Above a glass-cutting machine's wall, an arm carries a thin high-pressure pipe forward over the glass. This short upright joins the arm to a stub that sticks out behind the wall.

Datum: the centre of the stub's end.

- The stub is a 50 x 50 mm stainless tube. Its end meets the upright's front face.
- The arm is the same tube, lying square to the upright. Its underside is 167 mm above the datum, and it must be held at its rear end.
- Arm, pipe and fittings weigh about 60 N, taken as hanging 390 mm in front of the upright's centreline.
- Spray reaches this place, and water must not collect in the joint.
- One per machine, 15 a year.

Stub and arm are 50 mm stainless tube, so the upright is too: 50 x 50 x 5 mm in 304. All three weld together at matching widths, and nothing needs paint in the spray.

The load is small. 60 N at 390 mm makes 23 Nm, and with a section modulus of about 11,000 mm³ that is some 2 MPa. Matching the joints decides the section here, and strength doesn't.

The length is 217 mm: 167 mm from the stub's centre up to the arm, and 50 mm down. This leaves 25 mm of tube below the stub, enough for a weld all round its end. Both ends are sawn square. The arm closes the top, and the bottom stays open so that water runs out. The piece has no holes.

CAD program (FreeCAD, mm):

```python
"""Pipe arm post.

The origin is the centre of its lower end, 50 mm below the centre of the stub's end and 25 mm behind it.
z runs up the post, and the stub meets the face toward -y.
"""

import FreeCAD as App
import Part
from FreeCAD import Vector

GALLOWS = (50, 50, 5)
UPPER_RAILS = (1557, 2110, 2663)
GALLOWS_TOP = 2855


def rounded_bar(width, depth, radius, length):
    """A bar along z from 0, with its long edges rounded."""
    bar = Part.makeBox(width, depth, length, Vector(-width / 2, -depth / 2, 0))
    return bar.makeFillet(radius, [e for e in bar.Edges if e.BoundBox.ZLength > length / 2])


def tube(section, length):
    """A hollow section along z from 0."""
    width, depth, wall = section
    outer = rounded_bar(width, depth, 2 * wall, length)
    inner = rounded_bar(width - 2 * wall, depth - 2 * wall, wall, length)
    return outer.cut(inner)


GALLOWS_UNDER = GALLOWS_TOP - GALLOWS[1] / 2
length = GALLOWS_UNDER - UPPER_RAILS[2] + GALLOWS[1]

result = tube(GALLOWS, length)
Part.show(result)
```
